- A grip on the sliding sleeve of a water cannon's nozzle. Fitters hold it to push the sleeve on, and crews pull the sleeve forward by it after uncoupling a failed actuator.
- It stands straight out from the sleeve, which offers an M6 thread, 10 mm deep, in a flat spot face 14 mm across.
- A lanyard 4 mm thick ties its tip to the actuator's mounting ring on the nozzle body.
- It must suit a gloved hand and not catch hoses or clothing.
- Load: 150 N at its tip, in any direction.
- Always wet, sometimes with salt or foam in the water. The sleeve is anodised aluminium.
- 100 a year.

A peg does this job, with two flats to tighten it by and a hole for the lanyard. It is 12 mm across and 50 mm long, enough for two gloved fingers, with a 2 mm chamfer at the tip.

The thin place is the neck behind the thread, 4.4 mm across, which couldn't take the bending by itself. So the grip ends in a flat 12 mm shoulder that is screwed hard against the spot face. A pull of 150 N at the tip makes 7.5 N m. Levered over the shoulder's 6 mm radius, that is 1.25 kN of tension in the neck, or 82 MPa, as long as the peg is tight.

A smooth round peg takes no spanner, though, and fingers give it 1 N m at best, which is about 0.8 kN. Once it is loose, the neck takes the bending, some 900 MPa, and breaks. So the grip has two flats, 10 mm across, from 4 to 12 mm above the shoulder. Tightened by them to 2.5 N m, it is held with about 2.1 kN, or 137 MPa in the neck. A plain tip has nothing to hold the lanyard either, so a 5 mm hole goes across the grip, 8 mm from the tip, with its edges rounded to 1 mm.

The M6 stud is 9 mm long and so can't bottom in its hole before the shoulder seats. Stainless 304 stands the water, but with salt in it the aluminium thread round the stud would corrode. So the stud goes in with threadlocker, of a grade that cures on stainless steel; it fills the thread and also keeps the peg from working loose. Turned on 12 mm bright bar, the grip needs no cut on its outside but the flats and the lanyard's hole.

The model, in FreeCAD:

```python
"""Sleeve handle."""

import FreeCAD as App
import Part
from FreeCAD import Vector


def lathe_section(*corners):
    """The half section of a round piece, from its corners (diameter, z) or (diameter, z, chamfer)."""
    points, ring = [], [Vector(c[0] / 2, 0, c[1]) for c in corners]
    for k, (corner, here) in enumerate(zip(corners, ring)):
        beside = (ring[k - 1], ring[(k + 1) % len(ring)])
        points += [here + (p - here).normalize() * corner[2] for p in beside] if len(corner) > 2 else [here]
    return Part.Face(Part.makePolygon(points + points[:1]))


half = lathe_section((0, -9), (6, -9, 0.6), (6, -2), (4.4, -2), (4.4, 0), (12, 0), (12, 50, 2), (0, 50))
handle = half.revolve(Vector(0, 0, 0), Vector(0, 0, 1), 360)

for y in (-11, 5):  # two flats for a 10 mm spanner; tighten to 2.5 N m
    handle = handle.cut(Part.makeBox(12, 6, 8, Vector(-6, y, 4)))

# the lanyard's hole
handle = handle.cut(Part.makeCylinder(5 / 2, 20, Vector(0, -10, 42), Vector(0, 1, 0)))

# the hole's two mouths, so that they don't chafe the lanyard
mouths = [e for e in handle.Edges if abs(e.CenterOfMass.y) > 5 and e.CenterOfMass.z > 39]
handle = handle.makeFillet(1, mouths)

result = handle
Part.show(result)
```
